We need a housing that brings the welding cable out of a robot's turret; 300 a year.

Datum: the centre of a 30 mm cable hole in a flat, upright casting face. X points forward, Y up, Z out of the face. The flat ends 24.4 mm behind the datum, at an edge rounded to R12. Two M4 holes, tapped 10 mm deep, lie at (-20, 23) and (18, -24).

Two 12.5 mm cores come out of the hole side by side and join into one 18 mm cable. This leaves through a bought right-angle fitting: M24 thread, a 5 mm lock nut of 30 mm across flats, cable axis 20 mm above its seat. The fitting sits on the datum axis and points forward.

At the face, a casting wall stands 37.5 mm ahead of the datum; it leans away from there. With its cover it rises 95 mm from the face, and the cable must pass over it.

The cable carries 350 A and moves with the arm; allow a 50 N pull. Expect spatter and knocks.

The wall sets the height. The cable's underside runs 20 − 9 = 11 mm above the fitting's seat, so the seat must be more than 84 mm up. I make the box 86 mm deep, which clears the cover by 2 mm.

It is 66 mm wide, so its front stays 4.5 mm off the wall, and 68 mm high. Printed PA12 insulates the joint in the cable and needs no mould for 300 a year. Walls and roof are 3 mm, with a 24.6 mm hole for the fitting.

Screws through the roof would have to be about 90 mm long. Instead two 14 mm posts run the full depth inside, bored 9 mm from the top, so that short M4 screws clamp only the last 8 mm. The posts leave 23 mm of radius free round the axis, enough for the cores and for the lock nut to turn.

A 50 N forward pull at 106 mm is 5.3 N m. It loads the rear screw, 53 mm from the front edge, with about 100 N.

The rear wall, 30 to 33 mm behind the datum, hangs over the casting's rounded edge, which begins at 24.4 mm. Cut off level with the flat, it would leave a slot 1.4 mm high inside and 3.6 mm outside, which lets spatter in to the joint. So the walls run on down behind the flat, by up to 2.9 mm, and end 0.5 mm off that edge. Should a rough casting touch them, they are filed back.

The part in build123d (millimetres):

```python
"""Cable box. Brings the welding cable out of the turret, past the casting wall ahead of it."""

from build123d import *

METRIC = {3: (0.5, 3.4, 5.5, 2.5), 4: (0.7, 4.5, 7, 3), 5: (0.8, 5.5, 8.5, 4), 6: (1, 6.6, 10, 5), 8: (1.25, 9, 13, 6), 10: (1.5, 11, 16, 8), 14: (2, 15.5, 21, 12)}
CABLE_BOX = (66, 68, 86)
CABLE_BOX_SCREWS = [(-20, 23), (18, -24)]
WELD_ELBOW = (24, 26, 18, 20, 28)
PRINT_WALL = 3


def along_x(x=0, y=0, z=0, way=1):
    """A plane square to X whose own y is Y."""
    return Plane((x, y, z), (0, 0, -way), (way, 0, 0))


def along_y(y=0, x=0, z=0, way=1):
    """A plane square to Y whose own x is X."""
    return Plane((x, y, z), (1, 0, 0), (0, way, 0))


def level(z=0, x=0, y=0, way=1):
    """A plane square to Z whose own x is X."""
    return Plane((x, y, z), (1, 0, 0), (0, 0, way))


def spot(axis, at, height):
    """The point at that height along an axis such as "-Y", and at (x, y), (x, z) or (y, z) across it."""
    return Vector(*at[: (k := "XYZ".index(axis[1]))], height, *at[k:])


def facing(axis, at=(0, 0), height=0):
    """A plane through that point which looks along the axis."""
    way = 1 if axis[0] == "+" else -1
    return {"X": along_x, "Y": along_y, "Z": level}[axis[1]](**dict(zip("xyz", spot(axis, at, height))), way=way)


def holes(d, points):
    """Round holes in the sketch being drawn."""
    with Locations(*points):
        Circle(d / 2, mode=Mode.SUBTRACT)


def rod(d, low, high, at=(0, 0), axis="+Z", mode=Mode.ADD):
    """A plain cylinder in the piece being built."""
    add(Solid.make_cylinder(d / 2, abs(high - low), facing("+" + axis[1], at, min(low, high))), mode=mode)


CABLE_BOX_GRIP = 8
CASTING_EDGE, EDGE_GAP = (24.4, 12), 0.5  # where the casting's flat ends behind the datum, and the edge's radius; the walls end that far off it

width, height, depth = CABLE_BOX
flat, edge = CASTING_EDGE
with BuildPart() as box:
    with BuildSketch():  # behind the flat, the walls follow the casting's edge down
        RectangleRounded(width, height, 5)
        RectangleRounded(width - 2 * PRINT_WALL, height - 2 * PRINT_WALL, 2, mode=Mode.SUBTRACT)
        with Locations((-flat, 0)):
            Rectangle(width, 2 * height, align=(Align.MIN, Align.CENTER), mode=Mode.SUBTRACT)
    extrude(amount=-edge)
    rod(2 * (edge + EDGE_GAP), -height, height, (-flat, -edge), "+Y", Mode.SUBTRACT)
    with BuildSketch():
        RectangleRounded(width, height, 5)
    extrude(amount=depth)
    fillet(box.edges().group_by(Axis.Z)[-1], 2)
    with BuildSketch():
        RectangleRounded(width - 2 * PRINT_WALL, height - 2 * PRINT_WALL, 2)
        holes(14, CABLE_BOX_SCREWS)
    extrude(amount=depth - PRINT_WALL, mode=Mode.SUBTRACT)
    with Locations(*((x, y, depth) for x, y in CABLE_BOX_SCREWS)):
        CounterBoreHole(METRIC[4][1] / 2, 4.5, depth - CABLE_BOX_GRIP)
    rod(WELD_ELBOW[0] + 0.6, depth - PRINT_WALL, depth, mode=Mode.SUBTRACT)

result = box.part
```
